- Plain bearing for the rear track wheel of a pool robot, between the wheel's hub and the fixed side frame.
- Datum: the inner end of the bearing's place in the frame; distances run outward along the axis.
- Frame bore: 19.92 mm at 0, widening evenly to 20.22 at 14.3, where the frame's boss ends.
- Wheel hub: 15.63 mm at 0, widening to 15.97 at 16.2. Its web stands at 16.5, with a 0.8 mm fillet at the root.
- Frame and wheel are of PA6 with 30% glass fibre.
- The web may run against this part when the wheel floats inward.
- Radial load up to 130 N, from track tension, drive pull and the robot's weight on land. It acts in the middle of the track, at 28.75. 78 rpm.
- Runs in pool water with fine sand, without grease.
- 40,000 a year.

Water is the only lubricant, so I choose acetal. It slides well on nylon and hardly swells, but the hub's glass fibres and the sand will wear it. Evenly spread, 130 N over 16 × 15.2 mm, the bore short of its chamfer, is 0.53 MPa. But the track pulls 21.15 mm outside the bearing's middle, which tilts the hub. If this bearing alone holds it, the outer end sees about 0.53 × (1 + 6 × 21.15 / 15.2) = 5.0 MPa. Acetal stands that pressure, but at 65 mm/s only with water to cool it, and it will wear there first.

Bore and outside follow the tapers of hub and frame. That gives the mould its draft and keeps the fits even along the length. The outside is 0.06 mm over the frame's bore, a light press. Soaked, the frame's nylon grows by about as much, so the press only seats the part; boss and web keep it in place. The bore leaves about 0.4 mm on the hub, so that grit and moulding spread don't bind it.

A 26 mm flange, 1.9 mm thick, seats on the boss and takes the wheel's inward thrust. It stops 0.3 mm short of the web. The bore's edge has a 1 mm chamfer there, which clears the fillet when the wheel moves in, even with the hub resting on the bore. At 0.5 mm the fillet would foul the chamfer's edges by 0.06 mm and hold the web off the flange. The larger chamfer takes 0.5 mm of bore and so raises the pressure at its outer end from 4.7 to 5.0 MPa, which acetal still stands in water, with a little more wear.

The model, in FreeCAD:

```python
"""Rear bush. z runs outward along the axis; the brief's datum is at z = 152."""

import math

import FreeCAD as App
import Part
from FreeCAD import Vector

DRAFT = 0.6
LEAN = math.tan(math.radians(DRAFT))
WEB_X = 168.5
JOURNAL_D = 16
TUB_X = 152


def post(root, tip, d):
    """A drafted post, d across at its tip."""
    way = tip - root
    return Part.makeCone(d / 2 + way.Length * LEAN, d / 2, way.Length, root, way)


body = post(Vector(0, 0, WEB_X - 1), Vector(0, 0, TUB_X), JOURNAL_D + 3.98)
flange = Part.makeCylinder(26 / 2, 1.9, Vector(0, 0, WEB_X - 2.2))
bore = post(Vector(0, 0, WEB_X), Vector(0, 0, TUB_X - 1), JOURNAL_D + 0.05)
bush = body.fuse(flange).removeSplitter().cut(bore)

rims = [e for e in bush.Edges if abs(e.CenterOfMass.z - (WEB_X - 0.3)) < 0.01]
bore_rim = min(rims, key=lambda e: e.Length)
result = bush.makeChamfer(1, [bore_rim])  # clears the fillet at the root of the wheel's hub

Part.show(result)
```
